- Carries the magnetic ring that tells a robot joint its output angle. It turns with a cable tube at 20 rpm, right beside a shaft end at 2,020 rpm.
- Datum: the top of the shim that it stands on, 22 × 25 mm; heights upward in mm.
- Tube: 21.98 register, with an M22 × 0.75 thread from 1.7 to 6.5. A bearing shoulder follows at 6.5, and the hub must stay below it.
- Magnetic ring: 44 × 30 × 2, its underside at 4.2, to run true within 0.03.
- Sensor face: 6.7.
- Motor shaft round the tube: bore 27, ends at 2.2. Beyond it the motor's own encoder hub has a pocket 46 across, with its floor at 2.5.
- It must come off for service with the ring still attached, reached from above only.
- Load: negligible. 1,200 a year.

The space has the shape of a mushroom, and so has the hub. A neck 25.5 mm across stands inside the shaft's end with 0.75 mm of air. Above it a web 1.1 mm thick spreads to 44 mm, 0.6 mm over the pocket's floor.

The ring is bonded on that web, round a 29.96 mm pilot that stops 0.4 below the ring's top. The hub's top is then at 5.8, 0.7 under the tube's shoulder.

Nothing loads it, so it is turned from 6061-T6. Register and ring pilot are held to one axis within 0.03. That alone does not make the ring run true within 0.03: with its 0.04 play on the pilot, and the 0.02 that a 22 mm register has on the tube, the runout could reach 0.03 + 0.04 + 0.02 = 0.09. So the register is 21.99 mm, bored 0.005 to 0.015 larger than its own tube's register, and hub and tube stay a pair. The ring is trued to that bore within 0.01 while the bond sets: the pilot stands at most 0.015 off the bore's axis, and the play lets the ring move 0.02 each way. The runout is then 0.015 + 0.01 = 0.025 at most.

It screws straight onto the tube. The lower 2.7 mm of the bore is a plain 21.99 mm register, which centres it; the M22 × 0.75 thread above only pulls it down on the shim. The register has to pass over the tube's thread on its way down, so the tube's designer is asked to turn that thread's crests to 21.9 mm. Two holes, 2 mm across and 1.8 deep on a 26 mm circle, take a pin spanner from above, so the ring's bond is never disturbed.

CAD program (CadQuery, mm):

```python
"""Output encoder hub. Its z = 0 is the top of the shim; the Z_ constants are heights in the joint module, from its output face, 110.8 below that."""

import cadquery as cq

PLAY = 0.04
Z_SHAFT_END = 113
OUTPUT_RING = (30, 44)
RING_T = 2
Z_RINGS = 115
SHIM_T = 0.5
OUTPUT_SEAT_D = 22
OUTPUT_REGISTER_D = 21.99  # nominal: each is bored 0.005 to 0.015 larger than its own tube's register
Z_OUTPUT_SHIM = 110.3
Z_OUTPUT_THREAD = 113.5  # plain register below, thread above
OUTPUT_NECK_D = 25.5
OUTPUT_PIN_PCD = 26
HUB_PIN_D = 2
OUTPUT_PIN_DEPTH = 1.8
Z_OUTPUT_HUB = Z_OUTPUT_SHIM + SHIM_T
Z_POCKET = Z_SHAFT_END + 0.3


def section(origin, *corners):
    """Half section of a round piece as (radius, z) about its own origin, from (diameter, height in the module, chamfer) anticlockwise."""
    points, out = [cq.Vector(c[0] / 2, c[1] - origin) for c in corners], []
    for k, corner in enumerate(corners):
        here = points[k]
        if len(corner) > 2:
            out += [here + (points[j] - here).normalized() * corner[2] for j in (k - 1, (k + 1) % len(points))]
        else:
            out.append(here)
    return [(round(p.x, 4), round(p.y, 4)) for p in out]


Z_RING_PILOT = Z_RINGS + RING_T - 0.4
Z_OUTPUT_WEB = Z_POCKET + 0.6
OUTPUT_HUB = section(Z_OUTPUT_HUB, (OUTPUT_REGISTER_D, Z_OUTPUT_HUB, 0.3), (OUTPUT_NECK_D, Z_OUTPUT_HUB, 0.2), (OUTPUT_NECK_D, Z_OUTPUT_WEB), (OUTPUT_RING[1], Z_OUTPUT_WEB, 0.2),
                     (OUTPUT_RING[1], Z_RINGS), (OUTPUT_RING[0] - PLAY, Z_RINGS), (OUTPUT_RING[0] - PLAY, Z_RING_PILOT, 0.3), (OUTPUT_SEAT_D, Z_RING_PILOT),
                     (OUTPUT_SEAT_D, Z_OUTPUT_THREAD), (OUTPUT_REGISTER_D, Z_OUTPUT_THREAD))

hub = (
    cq.Workplane("XZ")
    .polyline(OUTPUT_HUB)
    .close()
    .revolve(360, (0, 0), (0, 1))
    .faces(">Z")
    .workplane(origin=(0, 0, 0))
    .polarArray(OUTPUT_PIN_PCD / 2, 0, 360, 2)
    .hole(HUB_PIN_D, OUTPUT_PIN_DEPTH)
)

result = hub
```
